A sliding hatch on a wine press drum needs an end stop at each corner of its slideway, 80 pieces a year. The stop is fixed to the end face of a rail 12 mm thick, by an M6 thread 16 mm deep in the middle of that thickness.

Taking the thread's centre as datum, the hatch's foot slides along beneath the rail and arrives 8 to 23 mm below it, reaching from 13 mm on one side to 29 mm on the other. It pushes the stop away from the rail. A pneumatic cylinder drives the hatch at 100 mm/s with up to 1,170 N, and one stop may have to take all of it. The hatch weighs about 105 kg. The cylinder has 900 mm of stroke, and its piston is still 30 mm short of its end when the hatch shuts, so no end cushion slows it there. The place is hosed down daily, and the stop must come off so that the hatch can be removed.

One M6 screw and a plain block do this, once the cylinder brakes the hatch before it arrives. The block is 24 mm wide and reaches 19 mm below the screw, so it overlaps the foot by 11 mm in height. Above the screw it goes up 8 mm, past the rail's upper edge, and it levers against that edge when the foot pushes.

The thickness comes from bending at the screw hole. The push acts 13.5 mm below the screw: 1,170 × 13.5 = 15,800 N·mm. Across the 17.4 mm of metal left beside the 6.6 mm hole, 10 mm of thickness gives 54 MPa. The screw sees about 1,170 × 19.5 / 6 = 3.8 kN, which a stainless M6 carries as a steady load.

It does not carry the hatch's arrival at full speed. At 100 mm/s the hatch brings 0.5 × 105 × 0.1² = 0.53 J. An M6 screw of A2-70 yields at about 9 kN, when its 15 mm of loaded length has stretched 0.034 mm. By then it has taken only 0.5 × 9,000 × 0.034 = 150 N·mm, or 0.15 J, so hard arrivals stretch it and work it loose. So the cylinder's designer is asked for one with adjustable end cushions about 20 mm long and 880 mm of stroke, its rear mounting 20 mm nearer the hatch. When the hatch shuts, the piston is then 10 mm short of its end, with 10 mm of cushion behind it; to take 0.53 J over that way, the cushion need only hold back some 50 N more than the push. A still shorter stroke would leave no room for the limit valve, which sits on the cylinder over the piston and, with 880 mm, clears the end cap by 4 mm. Both ends of the travel lie within the cushions, which are set so that the hatch arrives at 20 mm/s or less, with 0.02 J. The stop relies on them, and needs no other shape for it. The cylinder has not been changed yet, and until it is, the stop must not go into use.

Stainless 304 plate suits the washing. The outline is laser cut, the hole drilled and the edges tumbled.

The part in FreeCAD (millimetres):

```python
"""Hatch stop."""

import FreeCAD as App
import Part
from FreeCAD import Vector

FLANGE_Z = 1006
FLANGE_T = 12
HOOK_Z = 989
X = Vector(1, 0, 0)


def spot(point, way):
    """A place whose z points along way."""
    return App.Placement(point, App.Rotation(Vector(0, 0, 1), way))


def block(x, y, z):
    """A box between two values on each axis."""
    size = [abs(b - a) for a, b in (x, y, z)]
    return Part.makeBox(*size, Vector(min(x), min(y), min(z)))


def pierce(shape, places, d, reach=30):
    """A hole through whatever lies within reach of each place."""
    for place in places:
        hole = Part.makeCylinder(d / 2, 2 * reach, Vector(0, 0, -reach))
        shape = shape.cut(hole.transformed(place.toMatrix()))
    return shape


STOP_Z = FLANGE_Z + FLANGE_T / 2

part = block((0, 10), (-12, 12), (HOOK_Z + 4 - STOP_Z, 8))
part = pierce(part, [spot(Vector(0, 0, 0), X)], 6.6)

result = part
Part.show(result)
```
